- Hollow pivot on the left side of a robot's forked joint, used at two joints: 1000 a year.
- Datum: the seat face on the outside of the fork's arm; depths run inward.
- Fork: bore Ø80.5 H7, 8.5 mm deep; six M3 threads on Ø86 in the seat face. That face is the floor of a hexagonal pocket, 84 mm over flats with 10.5 mm corner radii, and has a thread in each corner.
- Ball bearing 80 × 95 × 7 at depth 15 to 22. Its outer ring is pressed into the swinging drum; its inner ring must slide on the pivot at assembly.
- Lip seal for an 80 mm shaft at depth 10 to 15.
- A motor and cable guide, together Ø73, pass through the pivot and turn inside it by up to 265°.
- Radial load at the bearing up to 1.5 kN.
- It must come out again for service, after years in a sealed, washed-down joint.

Between the 80 mm bearing and the Ø73 contents only a thin ring is left. With a 74 mm bore the wall is 3 mm. The load acts 10 mm inside the fork's bore: 1500 × 10 / 13,500 mm³ gives about 1 MPa, so strength isn't the issue. Wear under the seal is, and that calls for C45, turned, then hardened and ground on the track and nickel-plated.

The bearing seat has 0.03 mm of play so that the ring slides on. The pilot behind it is half a millimetre larger, so the ground track passes the fork's bore without touching it. The bore's ends are eased by 1 mm for the leads.

The 3 mm flange is a rounded hexagon, 83 mm over flats, with a screw hole in each corner. Six screws are ample: even without the pilot's help, the load would pull on the far two with 1500 × 18.5 / (2 × 79), about 180 N each. Two more holes, tapped M3, take the screws that jack the pivot out. The corner holes can't do that: under each lies one of the fork's M3 threads, so a jacking screw would find no face to push on and would crush the thread's mouth. The jacking threads therefore lie on Ø85, each 4.5 mm from one of two opposite screw holes. There the screw's 2.4 mm tip meets plain metal, 4.5 − 1.5 − 1.2 = 1.8 mm clear of the fork's thread, and the flange keeps over 1 mm of metal round the hole. In use the two jacking threads stand empty, only 42.5 − 1.5 − 40.25 = 0.75 mm from the fork's bore, so they must be filled with silicone sealant at assembly. It keeps wash water out and the threads clean, and is picked out before the pivot is jacked.

The model, in FreeCAD:

```python
"""Journal."""

import math
import FreeCAD as App
import Part
from FreeCAD import Vector

LEAD_IN = 0.5  # chamfer at each seat
SLIP = 0.03  # play of a pilot in its seat, taken off the pilot
CLEAR = {2: 2.4, 2.5: 2.9, 3: 3.4, 4: 4.5, 5: 5.5, 6: 6.6, 8: 9}  # ISO 273 medium
JOURNAL_BEARING = (80, 95, 7)  # 6716 at both joints: bore, outside, width
JOURNAL_BORE, JOURNAL_PILOT, JOURNAL_PCD, JOURNAL_FLATS, JOURNAL_CORNER, JOURNAL_FLANGE = 74, 80.5, 86, 83, 10, 3
JOURNAL_END, JOURNAL_SEAT = 40, 62  # from the middle of the joint to the pivot's inner end and to the flange's seat
JACK_PCD, JACK_ANGLE = 85, 6  # jacking threads: so far round from two opposite corners, they lie over plain metal of the fork
FORK = 53.5
Z = Vector(0, 0, 1)


def heading(angle):
    return Vector(math.cos(math.radians(angle)), math.sin(math.radians(angle)), 0)


def ring(pcd, count, start=0):
    return [heading(start + 360 * k / count) * (pcd / 2) for k in range(count)]


def rods(d, low, high, places):
    return [Part.makeCylinder(d / 2, high - low, place + Z * low) for place in places]


def turned(profile):
    """Revolves corners (radius, z) about the z axis."""
    points = [Vector(r, 0, z) for r, z in profile]
    half = Part.Face(Part.makePolygon(points + points[:1]))
    return half.revolve(Vector(0, 0, 0), Z, 360)


def hexagon(flats, corner, height):
    points = ring(flats / math.cos(math.radians(30)), 6)
    prism = Part.Face(Part.makePolygon(points + points[:1])).extrude(Z * height)
    uprights = [e for e in prism.Edges if e.BoundBox.ZLength > height / 2]
    return prism.makeFillet(corner, uprights)


JOURNAL_LENGTH = JOURNAL_SEAT - JOURNAL_END
JOURNAL_HOLES = ring(JOURNAL_PCD, 6)


def nose(r, z):
    """Corners of a pilot's lower end with its lead-in."""
    return [(r - LEAD_IN, z), (r, z + LEAD_IN)]


def cable_bore(r, low, high, ease=1):
    """Corners of a bore that is eased at both ends, from the top down."""
    return [(r + ease, high), (r, high - ease), (r, low + ease), (r + ease, low)]


def journal_profile():
    """Bearing seat and pilot, from the lower end up."""
    r, pilot, step = (JOURNAL_BEARING[0] - SLIP) / 2, (JOURNAL_PILOT - SLIP) / 2, FORK - JOURNAL_SEAT
    return [*nose(r, -JOURNAL_LENGTH), (r, step), (pilot, step + LEAD_IN), (pilot, 0)]


journal = hexagon(JOURNAL_FLATS, JOURNAL_CORNER, JOURNAL_FLANGE)
journal = journal.fuse(turned([(0, -JOURNAL_LENGTH), *journal_profile(), (0, 0)])).removeSplitter()
journal = journal.cut(turned([(0, JOURNAL_FLANGE), *cable_bore(JOURNAL_BORE / 2, -JOURNAL_LENGTH, JOURNAL_FLANGE), (0, -JOURNAL_LENGTH)]))

# two threads beside the six holes take the screws that jack the journal out
screws = rods(CLEAR[3], -0.6, JOURNAL_FLANGE + 0.6, JOURNAL_HOLES)
jacking_threads = rods(3, -0.6, JOURNAL_FLANGE + 0.6, ring(JACK_PCD, 2, JACK_ANGLE))
journal = journal.cut(screws + jacking_threads)

result = journal.removeSplitter()
Part.show(result)
```
